It closes the rear of a drone's battery and is what the crew pulls, with 28 N when the 0.95 kg pack is jerked at 3 g. With x from the middle and z from the ground, the case's end spans x ±42, z 69.5 to 119, has 2.2 mm screws at (±38.6, 73.5) and (±38.6, 115), and a 1.5 mm foam gasket to be squeezed to 1 mm; a charging socket of 4.4 x 16 mm comes through at (37.9, 94.1), under a rubber plug for a 21 x 7 mm opening. A latch of 10 x 7 mm stands with its middle 9.5 mm behind the case, from z 102 to 121.5, and drops 2.6 mm against a 4.5 mm spring, 10 mm long as fitted; a thumb tab 8 mm wide runs back from its foot, and a 2.2 mm screw across it at z 110 stops it. Leg fittings stand 42.5 mm from the middle above z 112, nothing may hang below z 30, and we make 150 a year.

One printed PA12 piece can be lid, handle and latch housing at once, which saves parts and needs no tool.

The 2.5 mm plate runs on below the case, down to z 41, as the handle. Two finger holes of 20 x 14 mm leave a 43 mm web between them. A pull of 28 N at the bottom edge bends it, 28 mm higher at the holes' top, with about 780 N mm, or 18 MPa in the web, which PA12 bears. Above z 110.5 the plate narrows to the case's width and so passes the leg fittings.

Collars 1 mm high round the four screws stop the cap at the right distance, so the gasket is squeezed alike however hard they are tightened. Lugs hug the case's sides.

The latch slides in a 20 mm wide housing with 0.25 mm a side, over a bore for its spring. A cross hole takes its stop screw. A 2 mm collar round the charging window grips the rubber plug.

The part in FreeCAD (millimetres):

```python
"""Battery cap. Shuts the case, holds the latch, and hangs down as the handle.
x and z are the brief's; y runs rearward, and the case ends at y = 82."""

import FreeCAD as App
import Part
from FreeCAD import Vector

WALL = 1.2
PILOT = 1.7
SPRING_D = 4.5
CASE_X = 42
CASE_Y = (-59, 82)
CASE_Z = (69.5, 119)
CELL_L = 70.2
PACK_AT = (14.1, 94.1)
STRIP_T = 0.3
PAPER_T = 0.25
PACK_X = CELL_L / 2 + STRIP_T + PAPER_T
CHARGE_SOCKET = (4.4, 8, 16)
CHARGE_SEAT = (21, 7)
CHARGE_COLLAR = 2
CHARGE_AT = PACK_X + CHARGE_SOCKET[0] / 2, PACK_AT[1]
CAP_T, CAP_X, CAP_LUG, CAP_BOTTOM, CAP_SHOULDER, CAP_SCREWS = 2.5, 45.5, (3.2, 5, 26), 41, 110.5, [(38.6, 73.5), (38.6, 115)]
CAP_GAP = 1
CAP_COLLAR = 4.2
CAP_Y, CAP_WINDOW, CAP_WINDOW_AT = CASE_Y[1] + CAP_GAP, (20, 14), (31.5, 62)
LATCH_Y, LATCH_W, LATCH_D, LATCH_Z, LATCH_TRAVEL, LATCH_SCREW_Z, LATCH_HOUSING = 91.5, 10, 7, (102, 121.5), 2.6, 110, 20
X, Y, Z = Vector(1, 0, 0), Vector(0, 1, 0), Vector(0, 0, 1)


def both(half):
    """A left half of an outline or pattern, with its mirror image."""
    return [*half, *[(-x, y) for x, y in reversed(half)]]


def slot(length, width, depth, at, y):
    """An upright slot with round ends, centred at (x, z), from y rearward."""
    x, z = at
    r = width / 2
    h = length / 2 - r
    a, b = Vector(x + r, y, z - h), Vector(x + r, y, z + h)
    c, d = Vector(x - r, y, z + h), Vector(x - r, y, z - h)
    outline = Part.Wire([
        Part.LineSegment(a, b).toShape(),
        Part.Arc(b, Vector(x, y, z + h + r), c).toShape(),
        Part.LineSegment(c, d).toShape(),
        Part.Arc(d, Vector(x, y, z - h - r), a).toShape(),
    ])
    return Part.Face(outline).extrude(Y * depth)


SPRING_SEAT = LATCH_Z[0] - 6

back, top = CAP_Y, CASE_Z[1]
outline = [Vector(x, back, z) for x, z in both([(CAP_X, CAP_BOTTOM), (CAP_X, CAP_SHOULDER), (CASE_X, CAP_SHOULDER), (CASE_X, top)])]
cap = Part.Face(Part.makePolygon(outline + outline[:1])).extrude(Y * CAP_T)

for x, z in both([CAP_WINDOW_AT]):  # a finger hole on each side of the web that takes the pull; they end under the gasket
    window = Part.makeBox(CAP_WINDOW[0], CAP_T, CAP_WINDOW[1], Vector(x - CAP_WINDOW[0] / 2, back, z - CAP_WINDOW[1] / 2))
    corners = [e for e in window.Edges if e.BoundBox.YLength > CAP_T / 2]
    cap = cap.cut(window.makeFillet(1, corners))

for x, z in both(CAP_SCREWS):
    cap = cap.fuse(Part.makeCylinder(CAP_COLLAR / 2, CAP_GAP, Vector(x, back - CAP_GAP, z), Y))
    cap = cap.cut(Part.makeCylinder(2.5 / 2, 2 * CAP_T, Vector(x, back - CAP_T, z), Y))

for x, _ in both([(CAP_X - CAP_LUG[0] / 2, 0)]):  # lugs that hug the case
    cap = cap.fuse(Part.makeBox(*CAP_LUG, Vector(x - CAP_LUG[0] / 2, back - CAP_LUG[1], CAP_SHOULDER - CAP_LUG[2])))
cap = cap.removeSplitter()

# window for the charging socket
width, height = CHARGE_SOCKET[0] + 0.6, CHARGE_SOCKET[2] + 0.6
cap = cap.cut(Part.makeBox(width, CAP_T, height, Vector(CHARGE_AT[0] - width / 2, back, CHARGE_AT[1] - height / 2)))

# a collar round it takes the rubber cap
collar = slot(CHARGE_SEAT[0] + 2 * WALL, CHARGE_SEAT[1] + 2 * WALL, CHARGE_COLLAR, CHARGE_AT, back + CAP_T)
collar = collar.cut(slot(*CHARGE_SEAT, CHARGE_COLLAR, CHARGE_AT, back + CAP_T))
cap = cap.fuse(collar)

# latch housing
height = top - SPRING_SEAT + 1.5
cap = cap.fuse(Part.makeBox(LATCH_HOUSING, 11.5, height, Vector(-LATCH_HOUSING / 2, back + CAP_T, top - height))).removeSplitter()

width, depth, bottom = LATCH_W + 0.5, LATCH_D + 0.5, LATCH_Z[0] - LATCH_TRAVEL
cap = cap.cut(Part.makeBox(width, depth, 30, Vector(-width / 2, LATCH_Y - depth / 2, bottom)))
cap = cap.cut(Part.makeBox(8.6, 10, 30, Vector(-8.6 / 2, LATCH_Y, bottom)))
cap = cap.cut(Part.makeCylinder(SPRING_D / 2 + 0.3, 6, Vector(0, LATCH_Y, SPRING_SEAT), Z))

# the stop screw grips only under its head, and cannot pinch the latch
screw_at = Vector(0, LATCH_Y, LATCH_SCREW_Z)
cap = cap.cut(Part.makeCylinder(PILOT / 2, 12, screw_at, X))
cap = cap.cut(Part.makeCylinder(2.5 / 2, 12, screw_at, -X))

result = cap.removeSplitter()
Part.show(result)
```
